- Fixed upper shell of a drone's dome camera; it carries everything below and keeps out dust and splashes.
- Datum: pan axis x = y = 0; mounting bolt's axis at z = 0.
- Above: an M5 bolt along y joins it to two 3 mm fingers, centred 3.15 mm either side of y = -22.
- Clear neck: 63 mm outside, 1.5 mm wall, entering from below to z = -17. It is sealed by a 63 x 2 O-ring at z = -32 and held by three radial 2.2 mm tapping screws at z = -22.5.
- Pan spindle: face at z = -17, 12 mm pilot, three M2.5 screws at radius 9.8 from above.
- Turning parts reach radius 22.2 under that face, or 22.55 with the pan wheel slid out to the end of its 0.4 mm backlash setting, and 28.8 below z = -34.
- Each of the six screws has a nylon sealing washer under its head, 6 mm across and 0.5 mm thick.
- An optical sensor at y = -24, z = -33.5 needs a mark once a turn.
- Load: about 10 N at landing.
- 100 a year.

Fingers, seal groove, bosses and sensor mark all belong on this one shell. At 100 a year a mould with an undercut groove would not pay, so it is printed in PA12.

Three fingers, 3 mm thick at 6.3 mm pitch, interleave with the two above and stand on a 3 mm plinth. The ceiling is 3 mm thick, with a 12.3 mm hole for the pilot.

The neck slides into a 63.4 mm bore. The groove is 66.1 mm across, which squeezes the 2 mm cord by 0.45 mm. It leaves the outer wall only about 1.4 mm thick there.

Three bosses inside the neck take the radial screws, so each screw clamps shell and neck together. They start at radius 23, clear of the turning gear. A 4 x 2.5 mm vane hangs to 1 mm above the sensor. Its inner face stands at radius 23, which leaves 0.45 mm to the pan wheel's teeth when the wheel is slid out by the full 0.4 mm of its backlash setting. A vane 3 mm thick, centred on the sensor, would reach in to radius 22.5, and the teeth would then overlap it by 0.05 mm.

The model, in CadQuery:

```python
"""Camera housing."""

import cadquery as cq

M25_HOLE = 2.7
M5_HOLE = 5.3
FINGER_Y, FINGER_T, FINGER_PITCH, FINGER_R, PLINTH = -22, 3, 6.3, 7.5, 3
COLLAR_R, COLLAR_Z, CEILING, COLLAR_SEAT = (35, 33.5), (-14, -41), -17, 33.1
NECK_R = 31.5
NECK_WALL = 1.5
NECK_SEAL_Z = -32
NECK_GROOVE = (33.05, 2.8)
COLLAR_SCREW_Z, THIRDS, COLLAR_BOSS, INDEX_VANE = -22.5, (90, 210, 330), (23, 7, 10), (4, 2.5, 15.5)
SPINDLE_PILOT = 12
SPINDLE_SCREW = 9.8
SENSOR_Y = -24
PRINTED_PLAY = 0.15
WASHER_M25 = (2.7, 6, 0.5)


def finger(height):
    """One finger of the knuckle, about its bolt; it reaches to that height."""
    return (
        cq.Workplane("XZ")
        .moveTo(-FINGER_R, height)
        .lineTo(-FINGER_R, 0)
        .threePointArc((0, FINGER_R), (FINGER_R, 0))
        .lineTo(FINGER_R, height)
        .close()
        .moveTo(0, 0)
        .circle(M5_HOLE / 2)
        .extrude(FINGER_T / 2, both=True)
    )


(wide, narrow), (top, bottom), bore, seat = COLLAR_R, COLLAR_Z, NECK_R + 0.2, WASHER_M25[1] / 2 + 0.2

housing = (
    cq.Workplane("XZ")
    .polyline([
        (0, top), (wide, top), (wide, COLLAR_SCREW_Z - 6), (narrow, bottom),
        (bore + 0.5, bottom), (bore, bottom + 0.5), (bore, CEILING), (0, CEILING),
    ])
    .close()
    .revolve(360, (0, 0, 0), (0, 1, 0))
    .faces(">Z")
    .edges()
    .fillet(3)
)
groove_r, groove_h = NECK_GROOVE
housing = housing.cut(
    cq.Workplane("XY", origin=(0, 0, NECK_SEAL_Z - groove_h / 2)).circle(groove_r).extrude(groove_h)
)

plinth = (
    cq.Workplane("XY", origin=(0, 0, top))
    .circle(wide - 3)
    .extrude(PLINTH)
    .intersect(cq.Workplane("XY", origin=(0, FINGER_Y, top)).rect(36, 24).extrude(PLINTH))
)
housing = housing.union(plinth)
for step in (-1, 0, 1):
    housing = housing.union(finger(top).translate((0, FINGER_Y + step * FINGER_PITCH, 0)))

bosses = (
    cq.Workplane("XY", origin=(0, 0, CEILING))
    .polarArray(COLLAR_BOSS[0] + 10 / 2, THIRDS[0], 360, len(THIRDS))
    .rect(10, COLLAR_BOSS[1])
    .extrude(-COLLAR_BOSS[2])
    .intersect(
        cq.Workplane("XY", origin=(0, 0, CEILING))
        .circle(NECK_R - NECK_WALL - 0.2)
        .extrude(-COLLAR_BOSS[2])
    )
)
housing = housing.union(bosses)

# its inner face at radius 23 clears the pan wheel, slid right out
vane = cq.Workplane("XY", origin=(0, SENSOR_Y - 0.25, CEILING - INDEX_VANE[2])).box(
    *INDEX_VANE, centered=(True, True, False)
)  # the pan sensor sees it once a turn
housing = housing.union(vane)

housing = (
    housing.copyWorkplane(cq.Workplane("XY", origin=(0, 0, top)))
    .pushPoints([(0, 0)])
    .hole(SPINDLE_PILOT + 2 * PRINTED_PLAY)
    .polarArray(SPINDLE_SCREW, THIRDS[0], 360, len(THIRDS))
    .cboreHole(M25_HOLE + 0.2, 2 * seat, WASHER_M25[2])
)

collar_screw = (
    cq.Workplane("YZ", origin=(COLLAR_SEAT, 0, COLLAR_SCREW_Z))
    .circle(seat)
    .extrude(3)
    .moveTo(0, 0)
    .circle(M25_HOLE / 2 + 0.1)
    .extrude(3, both=True)
    .moveTo(0, 0)
    .circle(0.85)
    .extrude(-(COLLAR_SEAT - COLLAR_BOSS[0]))
)
for a in THIRDS:
    housing = housing.cut(collar_screw.rotate((0, 0, 0), (0, 0, 1), a))

result = housing
```
